Inside a valve positioner, this part rides on the drive's rod and carries the lever that stretches the feedback spring.

Datum: the rod's axis, at the middle of a groove. x points to the service opening, z up.
- The rod is 9.98 mm; the groove is 8.5 mm across and 6 mm wide. The part must lock there, from the opening's side.
- The lever is a 2 mm plate, its middle at y = -16. It turns on an M3 shoulder screw at x = -10, z = -5.
- An M4 screw, reached from the opening, pushes the lever's tab at y = -24.5, z = 4, where the tab's face is at x = -1.
- The spring pulls the lever down at x = 22 with up to 15 N.
- A beam reaches x = -17.5, a circuit board y = 13, and a post under the lever z = -10.
- The part rises 20 mm with the rod, in dry air.
- 1,000 a year.

Light loads and dry air allow 6061 aluminium, milled to one outline 18 mm high, with its three threads tapped in a jig.

The part slides over the rod on a 10.1 mm bore. An M5 screw from the front enters the groove, which fixes the height. The bore's full 18 mm steadies the part against the spring, and since the spring always pulls the same way, the play doesn't show in the feedback.

The side face at y = -15 is the lever's bearing surface, with an M3 thread for its pivot. Beside it an ear reaches out to y = -30 and carries the M4 thread, 10.5 mm long. The ear's back is at x = 1.5, so the screw stands out only 2.5 mm before it meets the tab. At full spring force it is pressed with 15 × 32 / 9 = 53 N.

The back ends at x = -15, the side at y = 9 and the bottom at z = -9, all clear of the neighbours.

The part in CadQuery (millimetres):

```python
"""Bracket."""

import cadquery as cq

SPOOL_X = 16
BRACKET_H = 18
BRACKET_X = 12
LEVER_T = 2
CHEEK_Y, LEVER_PIVOT, ZERO_AT, LUG_BACK = -SPOOL_X + LEVER_T / 2, (-10, -5), (-24.5, 4), 1.5
BRACKET = [(-15, CHEEK_Y), (LUG_BACK, CHEEK_Y), (LUG_BACK, -30), (BRACKET_X, -30), (BRACKET_X, 9), (-15, 9)]
BRACKET_FRONT = cq.Workplane("YZ", origin=(BRACKET_X, 0, 0))
BRACKET_CHEEK = cq.Workplane("XZ", origin=(0, CHEEK_Y, 0))
# Holes: at, d, depth, pitch
BRACKET_BORE = ([(0, 0)], 10.1, BRACKET_H, 0)
CLAMP_SCREW_TAP, ZERO_TAP = ([(0, 0)], 5, BRACKET_X - 3.5, 0.8), ([ZERO_AT], 4, BRACKET_X - LUG_BACK, 0.7)
PIVOT_TAP = ([LEVER_PIVOT], 3, 6, 0.5)


def drill(body, face, *sets):
    """Cuts sets of holes into the body; a tap drill runs two pitches past its thread."""
    for at, d, depth, pitch in sets:
        body = body.cut(face.pushPoints(at).circle(d / 2).extrude(-depth))
        if pitch:
            body = body.cut(face.pushPoints(at).circle((d - pitch) / 2).extrude(-(depth + 2 * pitch)))
    return body


part = (
    cq.Workplane("XY", origin=(0, 0, -BRACKET_H / 2))
    .polyline(BRACKET)
    .close()
    .extrude(BRACKET_H)
    .edges("|Z and (<X or >X or <Y)")
    .fillet(1)
    .edges(cq.selectors.NearestToPointSelector((LUG_BACK, CHEEK_Y, 0)))
    .fillet(5.5)
)
part = drill(part, cq.Workplane("XY", origin=(0, 0, BRACKET_H / 2)), BRACKET_BORE)
part = drill(part, BRACKET_FRONT, CLAMP_SCREW_TAP, ZERO_TAP)
part = drill(part, BRACKET_CHEEK, PIVOT_TAP)

result = part
```
